The punch of a hair transplant head is turned by a small motor beside it, through one pair of spur gears. This is the motor's gear.

- Mates with a stainless steel gear: module 0.5, 40 teeth, 20° pressure angle, 5 mm wide, 16 mm between the axes.
- Motor shaft: 3 mm, plain and round. It is the output shaft of a 16 mm gearhead on the motor.
- The teeth lie 6 to 11 mm in front of the wall that holds the motor.
- Motor and gear go in together from behind, through a 16 mm hole in that wall.
- The punch turns at up to 800 rpm and needs at most 0.1 N m.
- It must run quietly beside an awake patient.
- 50 a year.

The centre distance settles the tooth count: 2 × 16 / 0.5 = 64 teeth in all, less 40, leaves 24. The gear is then 13 mm over its tips and passes the 16 mm hole on its shaft. The gearhead's shaft turns at 800 × 40 / 24 = 1,333 rpm.

At the mating gear's pitch radius of 10 mm, 0.1 N m gives a tooth force of 10 N. On teeth 5 mm wide that is roughly 12 MPa of bending, so strength isn't the question. Brass is chosen because it runs well against stainless steel, where steel of the same kind could gall, and because it cuts cleanly.

The blank is turned and the teeth are hobbed. They are thinned by 0.05 mm, so that the pair doesn't bind. The bore is 3.01 mm, and the gear is bonded to the shaft with retaining compound, with no hub or set screw to unbalance it. A press fit with a bore of 2.98 mm would do harm: at 0.02 mm of interference the brass yields round the bore, and pushing the gear on takes over 700 N, where a gearhead of this size bears about 100 N. At 10 MPa of shear, the bonded bore's 47 mm² hold 0.7 N m, and the gear passes on at most 0.1 × 24 / 40 = 0.06 N m.

The model, in build123d:

```python
"""Pinion, about its own axis, with z pointing forward. z = 0 is level with the punch's tip; the front of the wall that holds the motor is at z = -98."""

import math
from build123d import *

PRESS = 0.01
BOND = 0.01  # room for retaining compound, on the diameter
BEARING_WALL = (-86, -62, -12)
MODULE = 0.5
PINION_TEETH = 24
GEAR_X = -92
GEAR_WIDTH = 5
BACKLASH = 0.05
MOTOR_SHAFT = 3
SPINDLE_BALL = (688, 8, 16, 5)


def broken(profile, edge=0.4):
    """A half section (radius, z; anticlockwise) with its square outside corners chamfered."""
    out = []
    for a, b, c in zip([profile[-1], *profile], profile, [*profile[1:], profile[0]]):
        la, lc = math.dist(a, b), math.dist(b, c)
        if b[0] and (b[0] - a[0]) * (c[1] - b[1]) - (b[1] - a[1]) * (c[0] - b[0]) > 0.99 * la * lc and min(la, lc) > 2.2 * edge:
            out += [tuple(q + (p - q) * edge / length for p, q in zip(end, b)) for end, length in ((a, la), (c, lc))]
        else:
            out.append(b)
    return out


def stepped(outside, inside, edge=0.4):
    """A half section from the diameters outside and inside, each listed upward as z, diameter, z, diameter ... z."""
    corners = lambda steps: [(steps[k] / 2, steps[k + i]) for k in range(1, len(steps), 2) for i in (-1, 1)]
    return broken(corners(outside) + corners(inside)[::-1], edge)


def half_section(profile):
    with BuildSketch(Plane.XZ) as section:
        Polygon(*profile, align=None)
    return section.sketch


def turned(section):
    with BuildPart() as piece:
        revolve(half_section(section), Axis.Z)
    return piece.part


BALLS_X = (BEARING_WALL[0] + 2, BEARING_WALL[1] - SPINDLE_BALL[3])  # the mating gear's hub ends at the first; the pinion doesn't use them


def gear_section(teeth):
    """The blank. The last line is for the mating gear, which has a hub; the pinion has none."""
    tip, top = MODULE * (teeth + 2), GEAR_X + GEAR_WIDTH
    if teeth == PINION_TEETH:
        return stepped((GEAR_X, tip, top), (GEAR_X, MOTOR_SHAFT + BOND, top), 0)
    return stepped((GEAR_X, tip, top, SPINDLE_BALL[1] + 2, BALLS_X[0]), (GEAR_X, SPINDLE_BALL[1] - 3 * PRESS, BALLS_X[0]), 0)


teeth = PINION_TEETH

pitch, pressure = MODULE * teeth / 2, math.radians(20)
base, root, tip = pitch * math.cos(pressure), pitch - 1.25 * MODULE, pitch + MODULE + 0.1
involute = lambda r: math.tan(math.acos(min(base / r, 1))) - math.acos(min(base / r, 1))
half_gap = lambda r: math.pi / 2 / teeth + BACKLASH / 2 / pitch + involute(r) - involute(pitch)
flank = [(r * math.cos(half_gap(r)), r * math.sin(half_gap(r))) for r in (root + (tip - root) * k / 5 for k in range(6))]
with BuildPart() as gear:
    add(turned(gear_section(teeth)))
    with BuildSketch(Plane.XY.offset(GEAR_X)):
        with BuildSketch(mode=Mode.PRIVATE) as gap:
            with BuildLine():
                side = Spline(*flank)
                mirror(side, Plane.XZ)
                for x, y in (flank[0], flank[-1]):
                    Line((x, y), (x, -y))
            make_face()
        with PolarLocations(0, teeth, 180 / teeth):
            add(gap.sketch)
    extrude(amount=GEAR_WIDTH, mode=Mode.SUBTRACT)

result = gear.part
```
